Two RJ45 sockets on the back of a laboratory evaporator often stay unused, and each needs a stopper against dust and splashes that users can pull out and put back, 8,000 a year in all. The socket's face is 17 x 17 mm and lies 1.5 mm below the surrounding surface, in a square recess 17.8 mm wide, and its mouth is 11.9 x 6.9 mm with a way for the plug's latch below it.

A stopper for a shallow square recess should fill it flush and hold by itself. The face is a 17 x 17 mm plate, 1.5 mm thick, so it ends level with the surface round it and also covers the latch's way, which a plug in the mouth alone would leave open.

Behind it a plug 6 mm long enters the socket. Its sides taper by 0.5°: the tip measures about 11.86 x 6.86 mm and slips in, while the root, at 11.96 x 6.96 mm, is 0.06 mm larger than the mouth and sticks. The plug is a hollow box with walls of about 1.2 mm. They give a little under this squeeze, and there is no thick core to sink the visible face.

The plate has 0.4 mm of room on each side and a 0.4 mm chamfer round its front. With these alone, users couldn't readily pull it out: a thin blade enters the gap but finds no edge to lift, because the plate's back lies flat on a socket face of the same size. So the middle of its upper edge has a notch 6 mm wide and 1.2 mm deep, right through the plate, and behind the notch's inner edge the back is hollowed 0.8 mm high for another 0.8 mm. A small screwdriver, about 0.5 mm thick at its tip, hooks under the 0.7 mm lip that remains and levers on the recess's rim. The notch is at the top because the socket's face is solid there: 3 mm of flat plate still lie between the hollow and the mouth.

It is injection moulded in PC-ABS V0, a flame-retardant grade suited to a part that sits on live equipment. The taper serves as draft. The notch and its hollow are open to the back, so the mould needs no slide.

The part in OpenSCAD (millimetres):

```openscad
// Port blank.

$fn = 96;

BLANK = 17;
PORT_DEPTH = 2.5;
JACK_FLANGE = 1;
JACK_MOUTH = [11.9, 6.9];

corner = 0.6;
edge = 0.4;
notch_width = 6;
notch_depth = 1.2;
hollow = 0.8;  // height, and reach behind the notch
plug_length = 6;
draft = 0.5;
eps = 0.01;

// puts its children at the corner centres of a rounded rectangle and hulls them
module rounded(size) {
    hull()
        for (x = [-1, 1], y = [-1, 1])
            translate([x * (size[0] / 2 - corner), y * (size[1] / 2 - corner), 0])
                children();
}

// size is taken at z = 0; a positive taper narrows it downwards
module tapered(size, taper, bottom, top) {
    rounded(size)
        translate([0, 0, bottom])
            cylinder(
                h = top - bottom,
                r1 = corner + bottom * tan(taper),
                r2 = corner + top * tan(taper)
            );
}

module plate() {
    height = PORT_DEPTH - JACK_FLANGE;
    rounded([BLANK, BLANK]) {
        cylinder(h = height - edge, r = corner);
        translate([0, 0, height - edge])
            cylinder(h = edge, r1 = corner, r2 = corner - edge);
    }
}

// in the upper edge, with a hollow in the back for a screwdriver's tip
module notch() {
    translate([-notch_width / 2, BLANK / 2 - notch_depth, -eps])
        cube([notch_width, notch_depth + eps, PORT_DEPTH - JACK_FLANGE + 2 * eps]);
    translate([-notch_width / 2, BLANK / 2 - notch_depth - hollow, -eps])
        cube([notch_width, notch_depth + hollow + eps, hollow + eps]);
}

difference() {
    union() {
        plate();
        // a hollow plug that sticks in the jack
        tapered([JACK_MOUTH[0] + 0.06, JACK_MOUTH[1] + 0.06], draft, -plug_length, eps);
    }
    tapered([JACK_MOUTH[0] - 2.4, JACK_MOUTH[1] - 2.4], -draft, -plug_length - eps, 0);
    notch();
}
```
